Two of these arms, one on each side, raise the camera of a sewer crawler and are driven at their root. Yearly need: 400.

Take the lift shaft's axis as the origin and the line to the far pivot as the x axis.
- Root: a crank on the shaft offers a flat lap against the arm's outer face, 13 to 41 mm from the axis, on a line 16.4 degrees above x. Two countersunk M4 screws come through the lap on that line, 21 and 34 mm from the axis.
- A gas spring pushes with 50 N on a 6 mm shoulder screw with M5 thread, at x = 68, y = 20 mm, from the inner side.
- Far pivot at x = 230 mm: a 6 mm shoulder with 10.4 mm of free length for arm and bearing. The arm swings 62 degrees there.
- The drive slips at 18 N m; one arm may have to take it all.
- Wet and gritty, no greasing.

With 18 N m at the shaft and up to 3.5 N m from the spring, the far pivot sees 21.5 / 0.23 = 93 N across the arm. That is little, so the arm can be flat plate: 8 mm 6061-T6, laser-cut, with the holes drilled, reamed and tapped in a jig.

The thickness follows from the pivot. Two flanged plastic bushes, which need no grease, add 1 mm on each side, and 0.4 mm of play is left of the 10.4 mm. They sit in an 8 mm reamed hole.

The arm leaves the crank along its line, passes through the spring's pin and comes back down to the pivot line at 210 mm. It is 13 mm wide, and 18 mm at the root, where two M4 threads take the crank's screws.

The M5 thread for the spring is the weakest place. The moment there is 93 × 162 = 15.1 N m on about 212 mm³, or 71 MPa.

CAD program (build123d, mm):

```python
"""Upper arm."""

import math
from dataclasses import dataclass
from build123d import *

LEAD_IN = 0.5  # chamfer of bores and shaft ends
RING_LEAD = 0.8  # at 30 degrees, where an O-ring enters a bore
PITCH = {1.6: 0.35, 2: 0.4, 2.5: 0.45, 3: 0.5, 4: 0.7, 5: 0.8, 6: 1, 8: 1.25}  # ISO 261, coarse
ARM_L = 230
ARM_T = 8
ARM_W = 13
ARM_KNEE, ARM_CREST, ARM_WRIST = (68, 20), (172, 18), (210, 0)  # the upper arm's centre line, along and across
ARM_ROOT = 13
ARM_ROOT_W = 18
LAP_SCREWS = (21, 34)
BUSH_D = 8
UP = (0, 0, 1)
DOWN = (0, 0, -1)


def polar(r, angle):
    return r * math.cos(math.radians(angle)), r * math.sin(math.radians(angle))


ROOT_ANGLE = math.degrees(math.atan2(ARM_KNEE[1], ARM_KNEE[0]))


@dataclass(frozen=True)
class Hole:
    """A drilled, tapped, reamed, bored or flat plunged hole from at along way; head and sink give a counterbore, head alone a countersink; ring: an O-ring enters it."""

    kind: str
    at: tuple
    way: tuple
    d: float
    depth: float
    through: bool = False
    pitch: float = 0
    head: float = 0
    sink: float = 0
    ring: bool = False

    @property
    def lead(self):
        """Chamfer of the mouth."""
        return RING_LEAD if self.ring else {"bore": LEAD_IN, "ream": 0.3 * (self.d > 2)}.get(self.kind, 0)

    @property
    def pilot(self):
        """Diameter and depth of the drill."""
        if self.kind == "tap":
            return round(self.d - self.pitch + 0.01, 1), self.depth + 1.6 * self.pitch
        return (round(self.d - 0.2, 1) if self.d < 13 else round(self.d) - 0.5, self.depth + 1) if self.kind == "ream" else (self.d, self.depth)


def tapped(d, depth, way, points, through=False, pitch=None):
    return [Hole("tap", p, way, d, depth, through, pitch or PITCH[d]) for p in points]


def reamed(d, depth, way, points, through=False, ring=False):
    return [Hole("ream", p, way, d, depth, through, ring=ring) for p in points]


UPPER_ARM_HOLES = [
    *tapped(4, ARM_T, DOWN, [(*polar(x, ROOT_ANGLE), ARM_T) for x in LAP_SCREWS], True),
    *tapped(5, ARM_T, DOWN, [(*ARM_KNEE, ARM_T)], True), *reamed(BUSH_D, ARM_T, DOWN, [(ARM_L, 0, ARM_T)], True)]


def outline(*points):
    """A face through (u, v) or (u, v, size): a positive size rounds that corner, a negative one chamfers it."""
    spots, runs = [Vector(*p[:2]) for p in points], []
    for k, point in enumerate(points):
        here, size = spots[k], point[2] if len(point) > 2 else 0
        back, on = (spots[k - 1] - here).normalized(), (spots[(k + 1) % len(spots)] - here).normalized()
        half = math.radians(back.get_angle(on)) / 2
        reach = size / math.tan(half) if size > 0 else -size
        crown = [here + (back + on).normalized() * (size / math.sin(half) - size)] if size > 0 else []
        runs.append([here + back * reach, *crown, here + on * reach])
    edges = []
    for run, following in zip(runs, runs[1:] + runs[:1]):
        if len(run) == 3:
            edges.append(Edge.make_three_point_arc(*run))
        edges += [Edge.make_line(a, b) for a, b in ([] if len(run) == 3 else [run]) + [(run[-1], following[0])] if (a - b).length > 1e-6]
    face = Face(Wire(edges))
    return face if face.normal_at().Z > 0 else -face


def section(*points):
    """The half section (radius, z) of a turned piece."""
    return Plane.XZ * outline(*points)


def hole_section(h):
    r, (drill, deep) = h.d / 2, h.pilot
    if h.head and h.kind == "tap":
        mouth = [(h.head / 2 + 0.3, 0), (h.head / 2, 0.3), (h.head / 2, h.sink), (r, h.sink)]
    elif h.head:
        mouth = [(h.head / 2, 0), (h.head / 2, h.sink), (r, h.sink)] if h.sink else [(h.head / 2, 0), (r, h.head / 2 - r)]
    else:
        mouth = [(r + h.lead, 0), (r, h.lead * (math.sqrt(3) if h.ring else 1))] if h.lead else [(r, 0)]
    if h.through or h.kind in ("bore", "plunge"):
        return [(0, 0), *mouth, (r, h.depth + h.through), (0, h.depth + h.through)]
    step = [(r, h.depth), (drill / 2, h.depth)] if drill < h.d else []
    return [(0, 0), *mouth, *step, (drill / 2, deep), (0, deep + drill / 2 * math.tan(math.radians(20)))]


def hole_solid(h):
    return Solid.revolve(section(*hole_section(h)), 360, Axis.Z).moved(Location(Plane(h.at, z_dir=h.way)))


def cut(holes):
    for kind in ("bore", "plunge", "drill", "ream", "tap"):
        if some := [hole_solid(h) for h in holes if h.kind == kind]:
            add(some, mode=Mode.SUBTRACT)


def upper_arm_outline():
    line = [Vector(*polar(ARM_ROOT, ROOT_ANGLE)), Vector(*ARM_KNEE), Vector(*ARM_CREST), Vector(*ARM_WRIST), Vector(ARM_L + ARM_W / 2, 0)]
    normals = [(b - a).normalized().rotate(Axis.Z, 90) for a, b in zip(line, line[1:])]
    across = [normals[0] * ARM_ROOT_W / ARM_W, *((a + b) / (1 + a.dot(b)) for a, b in zip(normals, normals[1:])), normals[-1]]
    edge = lambda s: [((p + n * s * ARM_W / 2).X, (p + n * s * ARM_W / 2).Y, r) for p, n, r in zip(line, across, (1, 30, 25, 25, ARM_W / 2))]
    return outline(*edge(-1), *edge(1)[::-1])


with BuildPart() as arm:
    extrude(upper_arm_outline(), ARM_T, dir=UP)
    cut(UPPER_ARM_HOLES)

result = arm.part
```
